An angle sensor on a circuit board reads a small magnet at the end of a joint's drive. Design the holder that joins this magnet to the rod that turns it.

Take the rod's end as zero, positive toward the board. The rod is 3 mm stainless steel and comes out of a hollow motor shaft, whose end face is at −3.5 and spins at up to 3,500 rpm while the rod turns slowly. The magnet is a disc, 6 across and 3 thick, magnetised across its diameter, and rests on the rod's end. The board's face is at +5.5, and the sensor stands on it.

The holder carries no load but must never slip, and it must leave the magnet's field alone. It is fitted once the motor is closed, from the board's side. Each machine has four such drives: 120 a year.

Steel would draw the field away from the sensor, so the holder is turned from 6061 aluminium. It is a plain cylinder, 9 mm across and 6 long, with a bore from each end.

The magnet's bore is 6.1 mm and 3 deep, so the magnet ends flush with the rim and nothing stands between it and the sensor. The rod's bore is 3.05 mm and also 3 deep. The bores meet where the rod's end touches the magnet, and that contact sets the magnet's height without a gauge. The small gaps in both bores take adhesive.

The lower face ends at −3, which leaves 0.5 mm to the spinning shaft. The wall round the magnet is 1.45 mm, enough to turn and handle.

The model, in CadQuery:

```python
"""Magnet cup. The rod's end, zero in the brief, is at z = 74.5 here; z runs toward the board."""

import cadquery as cq

SHAFT_Z = (14.5, 71)
ROD_D = 3
MAGNET_Z = SHAFT_Z[1] + 3.5
MAGNET_CUP_D = 9

cup = (
    cq.Workplane("XY", origin=(0, 0, MAGNET_Z))
    .circle(MAGNET_CUP_D / 2)
    .extrude(3, both=True)
)
magnet_hole = cq.Workplane("XY", origin=(0, 0, MAGNET_Z)).circle(6.1 / 2).extrude(3)
rod_hole = cq.Workplane("XY", origin=(0, 0, MAGNET_Z)).circle((ROD_D + 0.05) / 2).extrude(-3)

result = cup.cut(magnet_hole).cut(rod_hole)
```
